Handle by which a surveyor tightens, with bare fingers, the screw that locks a drone's folding arm.

- It is fixed for good in a 5 mm cross hole through the screw's round head, which is 12 mm in diameter. The hole's axis lies 11.5 mm above the frame plate.
- Tightening takes 1 N m, over four full turns.
- Nearby screw heads rise 3 mm from the plate. Nothing taller stands within 35 mm of the screw's axis.
- It must not catch on sleeves or cut fingers.
- Outdoors, damp mornings.
- 160 a year; each aircraft carries four, so weight counts.

With 1 N m to give, length decides how hard the fingers push. A grip of 19 mm beyond the head ends 25 mm from the screw's axis, so its tip needs 40 N, and it still turns clear of everything within 35 mm.

The shank is 4.9 mm in the 5 mm hole, which leaves room for retaining compound, and 11 mm long, so it stays inside the 12 mm head. A shoulder 0.4 mm high sets the depth. At the shoulder the push bends it with 40 × 19 = 760 N mm, or 66 MPa, which 6061-T6 carries easily.

From there it swells to a 6 mm grip, whose end is chamfered 1 mm. Its underside clears the screw heads by 5.5 mm. It is turned from 6 mm bar, then anodised.

The part in OpenSCAD (millimetres):

```openscad
// Lock lever, drawn upright: z runs along it toward the grip's end, and z = 0 is the shoulder, 6 mm from the screw's axis. In use it lies level.

$fn = 96;

// [diameter, length from the shoulder]
LEVER_SHANK = [5, 11];
LEVER_GRIP = [6, 19];

module lever_profile() {
    shank = LEVER_SHANK[0];
    long = LEVER_SHANK[1];
    grip = LEVER_GRIP[0];
    reach = LEVER_GRIP[1];
    r = shank / 2 - 0.05;  // room for retaining compound
    polygon([
        [0, -long],
        [r - 0.3, -long],
        [r, 0.5 - long],
        [r, 0],
        [r + 0.4, 0],
        [grip / 2, 4],
        [grip / 2, reach - 1],
        [grip / 2 - 1, reach],
        [0, reach]
    ]);
}

rotate_extrude() lever_profile();
```
